Link the arm's turning base to its shoulder joint. All positions are from the shoulder axis: y positive away from the base, z up.

At the shoulder, the piece bolts to an output face 97 mm across, with twelve M5 threads on a 72 mm circle and a spigot 48.95 mm across and 3.5 mm high. The joint sits on the outboard side.

At the foot, it lies against the edge of a 20 mm base plate, from z = -74 to -54 mm. That edge has M6 threads at y = -186, -152, -118 and -86 mm and holes for 8 mm pins at y = -169 and -102 mm, all at z = -64 mm.

The arm's cable, 5.5 mm thick, rises near y = -110 mm and must cross to the inboard side around z = -14 mm. It also runs through the joints' hollow shafts, 12 mm wide at the narrowest, so its plugs are fitted after it is threaded.

The shoulder delivers up to 184 N m, and 170 N hangs on its axis. Six are needed a year, for outdoor use.

The load lies almost in the plate's own plane, so a flat plate on edge is the stiff way to carry it. This one is 10 mm of 7075-T6, about 246 mm long and milled. Against weather it should still be anodised.

The weakest section runs through the cable hole. There the plate is about 95 mm deep, less 30 mm of hole. The moment is 184 + 170 × 0.11 = 203 N m, and the stress stays under 20 MPa. The thickness serves sideways stiffness and the pins: each pin takes about 3.2 kN, or 40 MPa of bearing pressure on 8 × 10 mm.

The 30 mm cable hole leaves the 5.5 mm cable ample room to cross at a slant. A 49 mm bore centres the shoulder's output.

The outline rounds closely about the output, tapers to the foot, and keeps its full straight edge along the base plate.

CAD program (build123d, mm):

```python
"""Turret cheek, drawn lying flat with its origin on the shoulder axis: x here is the brief's y, y is the brief's z, and the thickness runs from z = 0 to 10."""

import math
from dataclasses import dataclass
from functools import partial
from build123d import *

Z = Vector(0, 0, 1)
CLEAR = {2: 2.4, 2.5: 2.9, 3: 3.4, 4: 4.5, 5: 5.5, 6: 6.6, 8: 9}  # clearance holes, ISO 273


def polar(r, degrees):
    return r * math.cos(math.radians(degrees)), r * math.sin(math.radians(degrees))


def ring(d, count, start=0):
    return [polar(d / 2, start + 360 * k / count) for k in range(count)]


def inset(corners, by):
    """Corners (a, b, radius) of the outline that lies so far inside the given one."""
    points = [Vector(*c[:2]) for c in corners]
    sense = math.copysign(1, sum(p.cross(q).Z for p, q in zip(points, points[1:] + points[:1])))
    moved = []
    for k, p in enumerate(points):
        come, go = (p - points[k - 1]).normalized(), (points[(k + 1) % len(points)] - p).normalized()
        q = p + Z.cross(come + go) * (sense * by / (1 + come.dot(go)))
        r = corners[k][2] if len(corners[k]) > 2 else 0
        moved.append((q.X, q.Y, r and r - by * sense * math.copysign(1, come.cross(go).Z)))
    return moved


def rounded(corners, closed=True):
    """Lines and tangent arcs through corners (a, b, radius)."""
    points, turns = [Vector(*c[:2]) for c in corners], []
    for k, p in enumerate(points):
        if len(corners[k]) < 3 or not corners[k][2]:
            turns.append([p])
            continue
        back, on = (points[k - 1] - p).normalized(), (points[(k + 1) % len(points)] - p).normalized()
        r, half = corners[k][2], math.acos(back.dot(on)) / 2
        turns.append([p + back * (r / math.tan(half)), p + (back + on).normalized() * (r / math.sin(half) - r), p + on * (r / math.tan(half))])
    edges = []
    for k, turn in enumerate(turns):
        if len(turn) == 3:
            edges.append(Edge.make_three_point_arc(*turn))
        start = turns[(k + 1) % len(turns)][0]
        if (closed or k + 1 < len(turns)) and (start - turn[-1]).length > 1e-6:
            edges.append(Edge.make_line(turn[-1], start))
    return edges


def sketch(corners, by=0):
    return Face(Wire(rounded(inset(corners, by))))


def disc(d, at=(0, 0)):
    return Pos(*at) * Face(Wire.make_circle(d / 2))


def pad(face, start, end, on=Plane.XY, mode=Mode.ADD):
    """Extrudes a sketch, or a list of corners, between two heights over a plane."""
    extrude(on.offset(start) * (sketch(face) if isinstance(face, list) else face), end - start, dir=on.z_dir, mode=mode)


def pins(points, d, start, end, on=Plane.XY, mode=Mode.ADD):
    extrude([on.offset(start) * disc(d, p) for p in points], end - start, dir=on.z_dir, mode=mode)


holes = partial(pins, mode=Mode.SUBTRACT)
FRONT = Plane.XZ
DECK_Z, ARM_Z = 795, 874
SHOULDER_OFFSET = 110
TURRET_Z = DECK_Z + 5
TURRET_T = 20
END_T = 4
SPIGOT = 1.5
BOARD_GAP = 5
CAP_ROOM = 10.5
CAP_WALL = 1.5
PCB = 1.6
SEAL_AT = 10
SPOUT = (15, CAP_ROOM + 0.5)
SPOUT_OUT = 7


@dataclass(frozen=True)
class Module:
    name: str
    size: int  # the hollow strain wave unit
    ratio: int
    efficiency: float
    od: float
    flange: float
    pcd: float
    screw: float
    body: float
    depth: float
    out_z: float
    in_z: float
    bore: float
    shaft: float
    out_d: float
    out_pcd: float
    in_d: float
    in_pcd: float
    in_screw: tuple
    stator: float  # the frameless motor
    stack: float
    overhang: float
    gap_d: float
    rotor_bore: float
    torque: float
    amps: float
    limit: float  # the driver's current limit
    brake: float  # the brake's torque and length
    brake_l: float
    barrel: float  # the housing
    tail: float
    grams: tuple  # reducer case, output, input; stack, windings, rotor; brake, disc

    rated = property(lambda m: math.floor(m.torque * m.ratio * m.efficiency))
    peak = property(lambda m: math.floor(m.rated * m.limit / m.amps))
    stack_z = property(lambda m: (m.in_z - 2 - m.stack, m.in_z - 2))
    tail_bore = property(lambda m: m.stator - 3)
    brake_d = property(lambda m: m.tail_bore - 7)
    brake_z = property(lambda m: m.stack_z[0] - m.overhang - 2)
    plate_z = property(lambda m: m.brake_z - m.brake_l)
    end_z = property(lambda m: m.plate_z - END_T)
    shaft_z = property(lambda m: m.in_z + 4 - m.in_screw[1])
    board_z = property(lambda m: m.end_z - BOARD_GAP)
    cap_z = property(lambda m: m.board_z - PCB - CAP_ROOM - CAP_WALL)
    board_d = property(lambda m: m.tail - 2)
    spout = property(lambda m: (m.tail / 2 + SPOUT_OUT, 0, m.cap_z + CAP_WALL + SPOUT[1] / 2))
    groove_z = property(lambda m: m.plate_z - SPIGOT + SEAL_AT)
    code_track = property(lambda m: m.rotor_bore / 2 + 1.2)
    sockets = property(lambda m: [(-28, 0), (m.board_d / 2 - 12.5, 0)])  # toward the bore, and toward the rim
    lead_r = property(lambda m: m.tail_bore / 2 - 1.8)
    pilot = property(lambda m: m.shaft + 5)
    case_screws = property(lambda m: ring(m.pcd, 4))
    link_screws = property(lambda m: ring(m.pcd, 4, 30) + ring(m.pcd, 4, 60))
    out_screws = property(lambda m: ring(m.out_pcd, 6, 30) if m.size < 20 else ring(m.out_pcd, 12))
    end_screws = property(lambda m: ring((m.tail + m.tail_bore) / 2, 4, 22.5))
    brake_screws = property(lambda m: ring(m.brake_d - 5.5, 2, 68) + ring(m.brake_d - 5.5, 1, 157))
    board_posts = property(lambda m: ring(m.tail_bore - 5, 4, 45))


LARGE = Module("Shoulder", 32, 160, 0.6, od=147, flange=11, pcd=132, screw=5, body=115, depth=32.5, out_z=25, in_z=-39.5, bore=36, shaft=44, out_d=97, out_pcd=72, in_d=54, in_pcd=44, in_screw=(4, 40),
               stator=85, stack=13, overhang=6, gap_d=63, rotor_bore=53, torque=1.25, amps=5.2, limit=8, brake=1.5, brake_l=14, barrel=121, tail=96, grams=(3060, 900, 400, 170, 150, 80, 230, 50))
CHEEK_T = 10
TURRET_BOLTS, TURRET_PINS = (-76, -42, -8, 24), (-59, 8)
PIN_D = 8
CHEEK_WAY = (-SHOULDER_OFFSET, -14)


def lead_in(d, start, end, at=(0, 0)):
    """A bore with a chamfer at each mouth."""
    low, high = sorted((start, end))
    corners = [(0, low), (d / 2 + 0.3, low), (d / 2, low + 0.3), (d / 2, high - 0.3), (d / 2 + 0.3, high), (0, high)]
    revolve(Pos(*at) * (FRONT * sketch(corners)), Axis(at, Z), mode=Mode.SUBTRACT)


foot = TURRET_Z - ARM_Z
with BuildPart() as cheek:
    pad([(-SHOULDER_OFFSET - 88, foot, 3), (-40, foot, 40), (48, -42, 44), (48, 56, 46), (-SHOULDER_OFFSET - 30, 14, 40), (-SHOULDER_OFFSET - 88, foot + 24, 6)], 0, CHEEK_T)
    lead_in(LARGE.pilot, 0, CHEEK_T)
    lead_in(30, 0, CHEEK_T, CHEEK_WAY)
    holes(LARGE.out_screws, CLEAR[LARGE.screw], 0, CHEEK_T)
    holes([(y - SHOULDER_OFFSET, foot + TURRET_T / 2) for y in TURRET_BOLTS], CLEAR[6], 0, CHEEK_T)
    holes([(y - SHOULDER_OFFSET, foot + TURRET_T / 2) for y in TURRET_PINS], PIN_D, 0, CHEEK_T)

result = cheek.part
```
